- Two of these close the ends of a long cover over a robot's table drive, and hold that cover in place; 600 a year.
- Datum: deck surface, middle of the cover.
- The cover is an aluminium extrusion, 116 wide, with its top 27 above the deck. Each end has M3 threads at 54 left and right, 22 up.
- Flush with that end stands a fixed post with M4 threads at 44 left and right, 7 up. The cover rests on its top.
- Load: knocks and handling only.
- Fingers and solder splashes must not get in at the end.
- It is in full view, and comes off when the drive is serviced.

The cover has no fixing of its own, so this plate does two jobs: it shuts the end and ties the cover to the post. It is a flat rectangle of 116 x 27 mm, equal to the cover's outline down to the deck, with 1 mm corners.

I cut it by laser from 2 mm 5052 sheet and powder coat it. It carries no weight; the thickness keeps it flat in handling. There is nothing to fold or tap, since both neighbours bring their threads.

Two 3.4 mm holes take the cover's screws and two 4.5 mm holes the post's. Their clearance lets the cover sit down on the posts before the screws are tightened. The hole pattern is symmetrical, so one plate serves both ends.

CAD program (CadQuery, mm):

```python
"""End plate."""

import cadquery as cq

CLEAR = {3: 3.4, 4: 4.5, 5: 5.5, 6: 6.6}
DECK_Z = 138
BED_X = 58
COVER_Z = 165
END_T = 2
COVER_PORT, END_SCREW = (54, 160), (44, 145)

plate = (
    cq.Workplane("XY")
    .box(2 * BED_X, END_T, COVER_Z - DECK_Z, centered=(True, False, False))
    .edges("|Y")
    .fillet(1)
    .copyWorkplane(cq.Workplane("XZ"))
    .pushPoints([(x, COVER_PORT[1] - DECK_Z) for x in (-COVER_PORT[0], COVER_PORT[0])])
    .hole(CLEAR[3])
    .pushPoints([(x, END_SCREW[1] - DECK_Z) for x in (-END_SCREW[0], END_SCREW[0])])
    .hole(CLEAR[4])
)

result = plate
```
